A drone's battery slides onto an electrical plug in a bay wall. This piece keeps drizzle off the contacts and presses the battery back against its latch, so that it can't rattle.
- Sits in a recess in the wall, 24.6 × 38.6 mm and 1.6 mm deep, centred on the plug.
- The latched battery's flat face stands 0.5 mm from the wall, so 2.1 mm from the recess floor.
- The plug passes through the middle: 12 × 26 mm, floating 0.8 mm each way. It must stay free to float.
- Stays on the wall when the battery is pulled.
- 120 a year.

The gap to fill is 2.1 mm. Closed-cell foam 3 mm thick is squeezed by 0.9 mm, or 30%, which both seals and pushes the battery back.

The outline is 24 × 38 mm with 3 mm corners, 0.3 mm inside the recess all round. The window is 13.6 × 27.6 mm, exactly the plug plus its float, so the foam doesn't steer the plug. A band 5.2 mm wide is left on every side.

The foam is self-adhesive and sticks to the recess floor. It is cut flat by laser, which needs no die for 120 pieces.

The model, in build123d:

```python
"""Plug seal."""

from build123d import *

SEAL = 3
SEAL_SIZE = (24, 38)
PLUG_HALF = (6, 13)
PLUG_FLOAT = 0.8
CUT = Mode.SUBTRACT


def outline(points):
    """A closed sketch through points; a third number rounds that corner."""
    area = sum(a[0] * b[1] - b[0] * a[1] for a, b in zip(points, [*points[1:], points[0]]))
    with BuildSketch() as sketch:
        Polygon(*[p[:2] for p in (points if area > 0 else points[::-1])], align=None)
        for p in points:
            if len(p) > 2 and p[2]:
                fillet(sketch.vertices().sort_by_distance((p[0], p[1], 0))[0], p[2])
    return sketch.sketch


def oblong(x0, x1, y0, y1, r=0):
    return outline([(x0, y0, r), (x1, y0, r), (x1, y1, r), (x0, y1, r)])


def slab(shape, low, high, plane=Plane.XY, mode=Mode.ADD):
    """Extrudes a sketch between two heights over a plane."""
    return extrude(plane.offset(low) * shape, high - low, dir=plane.z_dir, mode=mode)


def plug_window(play, low, high, plane=Plane.YZ):
    slab(oblong(-PLUG_HALF[0] - play, PLUG_HALF[0] + play, -PLUG_HALF[1] - play, PLUG_HALF[1] + play), low, high, plane, CUT)


def seal_plan(play=0):
    return oblong(-SEAL_SIZE[0] / 2 - play, SEAL_SIZE[0] / 2 + play, -SEAL_SIZE[1] / 2 - play, SEAL_SIZE[1] / 2 + play, 3)


with BuildPart() as seal:
    slab(seal_plan(), 0, SEAL)
    plug_window(PLUG_FLOAT, 0, SEAL, Plane.XY)

result = seal.part
```
